This part joins a robot's elbow to the hollow reducer that turns the forearm, and houses the gears between motor and reducer. Positions are (sideways, up) from the reducer's axis, in mm. The elbow's flat face has M8 threads at (±58, −68) and (±45, 73), and 6 mm pins on a 122 mm circle at 19° and 199°. In that plane sits the motor's face, at (0, 55), with a 50 mm pilot and M4 screws on a 70 mm circle. The reducer's flange bears 41 mm further forward, with a 118 × 5.5 mm O-ringed pilot and ten M5 screws on a 130 mm circle, 30° apart with none at the top and bottom. Gears of 46 and 68 mm tip diameter run 21 to 33 mm ahead of the motor's face. A fixed 30 mm cable tube on the axis needs holding. Loads: 875 N m bending, 200 N m twist. Grease is changed from outside. A 4 mm hole on top, 6 mm deep and 33 mm ahead of the motor's face, takes a pin of the gauge that sets the forearm's zero. 900 a year.

Weight here hangs on the elbow and shoulder drives, so I use aluminium: A356, sand cast, treated to T6 and machined from both sides.

The bores follow the gears. A 72 mm room clears the large gear by 2 mm. One 50 mm bore locates the motor's pilot and clears the pinion by the same. Only 1 mm of metal remains between the pinion's pocket and the reducer's bore, but it carries nothing. The tube is pressed into a seat 16 mm long.

The reducer's 118 mm bore has a 30° lead-in, 1 mm wide a side, so that the O-ring isn't cut. The M8 heads sink into counterbores over 21 mm of metal. Upper and lower screws are 141 mm apart, so 875 N m pulls each of a pair with about 3.1 kN, well within an M8's preload. Drilled ports lead grease in at the top and out at the bottom.

The model, in CadQuery:

```python
"""Gear case. X runs forward on the reducer's axis, Y sideways and Z up; the elbow's flat face lies at x = 168.

J4 is the joint that turns the forearm, and WRIST_MOTOR drives it; the sizes of other joints, and the ports and marks of other pieces, don't shape this part.
"""

import math
import cadquery as cq

THREAD = {4: (0.7, 4.5, 7, 3, 8), 5: (0.8, 5.5, 8.5, 4, 9.5), 8: (1.25, 9, 13, 6, 14)}  # pitch, clearance hole, head, key, counterbore


def sign(way):
    return 1 if way[0] == "+" else -1


def polar(r, angle, at=(0, 0)):
    return at[0] + r * math.cos(math.radians(angle)), at[1] + r * math.sin(math.radians(angle))


def ring(circle, count, start=0, at=(0, 0)):
    return [polar(circle / 2, start + 360 * k / count, at) for k in range(count)]


class Screws:
    """Like screws with their heads toward way: the thread starts at level face, the heads bear at level seat."""

    def __init__(self, d, length, way, face, seat, spots):
        self.d = d
        self.length = length
        self.way = way
        self.face = face
        self.seat = seat
        self.spots = spots

    @property
    def tap_depth(self):
        return math.ceil(self.length - sign(self.way) * (self.seat - self.face) + 2 * THREAD[self.d][0])

    @property
    def drill_depth(self):
        return math.ceil(self.tap_depth + 2 * THREAD[self.d][0])


STOCK = 2
DRAFT = 2
LEAD_IN = 0.5
CORD_LEAD = (1, 30)
DOWEL_D = 6
DOWEL_DEPTH = 9
MOTOR_FLANGE = 7
MOTOR_PILOT_D = 50
MOTOR_CIRCLE = 70
J4_PILOT_D = 118
SMALL_MODULE = 1
SMALL_TEETH = (44, 66)
SMALL_CENTRES = SMALL_MODULE * sum(SMALL_TEETH) / 2
J4_TUBE_D = 30
J4_AT = (0, SMALL_CENTRES)

NOSE = [(0, -20, 68), (58, -68, 12), (0, 0, 74), (45, 73, 12), (25, 79, 19), (0, 55, 45), (-25, 79, 19), (-45, 73, 12), (0, 0, 74), (-58, -68, 12)]
NOSE_X, CASE_X = 168, 209
NOSE_SCREWS = Screws(8, 35, "+X", NOSE_X, 189, [NOSE[k][:2] for k in (1, 3, 7, 9)])
NOSE_DOWEL_ANGLE = 19
NOSE_DOWELS = ring(122, 2, NOSE_DOWEL_ANGLE)
J4_MOTOR_SCREWS = Screws(4, 16, "-X", NOSE_X, NOSE_X - MOTOR_FLANGE, ring(MOTOR_CIRCLE, 4, 45, J4_AT))
J4_CASE_SCREWS = Screws(5, 20, "+X", CASE_X, 219.5, [polar(65, a + b) for a in (0, 180) for b in (-60, -30, 0, 30, 60)])
J4_FLOOR, J4_GEAR_ROOM, J4_PINION_FLOOR = 203, 72, 202
PORT_D = 8
PORT_PITCH = 1
PORT_TAPPED = 11
PORT_DRILL = PORT_D - PORT_PITCH
MARK_D, MARK_DEPTH = 4, 6


def band(level, circles, grow=0):
    """The closed outline of arcs and tangents round circles."""
    circles = [(cq.Vector(u, v), r + grow) for u, v, r in circles]
    tangents = []
    for (a, r), (b, s) in zip(circles, circles[1:] + circles[:1]):
        way, lean = (b - a).normalized(), (r - s) / (b - a).Length
        normal = way * lean + cq.Vector(way.y, -way.x) * math.sqrt(1 - lean * lean)
        tangents.append(((a + normal * r).toTuple()[:2], (b + normal * s).toTuple()[:2]))
    outline = cq.Workplane("YZ", origin=(level, 0, 0)).moveTo(*tangents[0][0])
    for (_, end), (start, _) in zip(tangents, tangents[1:] + tangents[:1]):
        outline = outline.lineTo(*end).tangentArcPoint(start, relative=False)
    return outline.close().val()


def holes(plane, profile, spots=((0, 0),)):
    """A closed profile (radius, level) revolved about the plane's normal at each spot."""
    hole = cq.Workplane("XZ").polyline(profile).close().revolve(360, (0, 0, 0), (0, 1, 0)).val()
    return cq.Workplane(plane).pushPoints(list(spots)).eachpoint(lambda loc: hole.moved(loc), useLocalCoordinates=True)


def tapped(screws):
    """The threads of a set of screws, with the drilled depth under them."""
    down, r = -sign(screws.way), screws.d / 2
    core = r - THREAD[screws.d][0] / 2
    thread, floor = down * screws.tap_depth, down * screws.drill_depth
    profile = [(0, -down * 0.01), (r, -down * 0.01), (r, thread), (core, thread), (core, floor), (0, floor + down * 0.6 * core)]
    return holes(cq.Plane.named("YZ", (screws.face, 0, 0)), profile, screws.spots)


def port(plane, depth):
    """A grease port: the thread, and the drilled way under it."""
    r, core = PORT_D / 2, PORT_DRILL / 2
    return holes(plane, [(0, 2), (r, 2), (r, -PORT_TAPPED), (core, -PORT_TAPPED), (core, -depth), (0, -depth - 0.3 * PORT_DRILL)])


# the drafted outline, which is cast with stock on both faces
slope = math.tan(math.radians(DRAFT))
outlines = [band(x, NOSE, -(x - NOSE_X + STOCK) * slope) for x in (NOSE_X, CASE_X)]
case = cq.Workplane(obj=cq.Solid.makeLoft(outlines, True))

# reducer's seat, gear room and the tube's bore
gear_floor = NOSE_X + 16
side, angle = CORD_LEAD
lead = side / math.tan(math.radians(angle))
case = case.cut(
    cq.Workplane("XY")
    .polyline([
        (CASE_X + lead, 0), (CASE_X + lead, J4_PILOT_D / 2 + 2 * side), (CASE_X - lead, J4_PILOT_D / 2), (J4_FLOOR, J4_PILOT_D / 2),
        (J4_FLOOR, J4_GEAR_ROOM / 2), (gear_floor, J4_GEAR_ROOM / 2),
        (gear_floor, J4_TUBE_D / 2 + LEAD_IN), (gear_floor - LEAD_IN, J4_TUBE_D / 2), (NOSE_X - 1, J4_TUBE_D / 2), (NOSE_X - 1, 0),
    ])
    .close()
    .revolve(360, (0, 0, 0), (1, 0, 0))
)

# motor's pilot and pinion room
case = case.cut(
    cq.Workplane("XY", origin=(0, *J4_AT))
    .polyline([
        (NOSE_X - LEAD_IN, 0), (NOSE_X - LEAD_IN, MOTOR_PILOT_D / 2 + 2 * LEAD_IN), (NOSE_X + LEAD_IN, MOTOR_PILOT_D / 2),
        (J4_PINION_FLOOR, MOTOR_PILOT_D / 2), (J4_PINION_FLOOR, 0),
    ])
    .close()
    .revolve(360, (0, 0, 0), (1, 0, 0))
)

# screws and dowels
_, clearance, _, _, counterbore = THREAD[NOSE_SCREWS.d]
case = (
    case.copyWorkplane(cq.Workplane("YZ", origin=(CASE_X, 0, 0)))
    .pushPoints(NOSE_SCREWS.spots)
    .cboreHole(clearance, counterbore, CASE_X - NOSE_SCREWS.seat)
    .cut(tapped(J4_CASE_SCREWS))
    .cut(tapped(J4_MOTOR_SCREWS))
    .cut(cq.Workplane("YZ", origin=(NOSE_X, 0, 0)).pushPoints(NOSE_DOWELS).circle(DOWEL_D / 2).extrude(DOWEL_DEPTH))
)

# grease ports and zero mark
mark = [(0, 2), (MARK_D / 2, 2), (MARK_D / 2, -MARK_DEPTH), (0, -MARK_DEPTH - 0.3 * MARK_D)]
case = (
    case.cut(port(cq.Plane((186, 0, 99.4), (1, 0, 0), (0, 0, 1)), 22))
    .cut(port(cq.Plane((194, 0, -87), (1, 0, 0), (0, 0, -1)), 53))
    .cut(holes(cq.Plane((201, 0, 99), (1, 0, 0), (0, 0, 1)), mark))
)

result = case
```
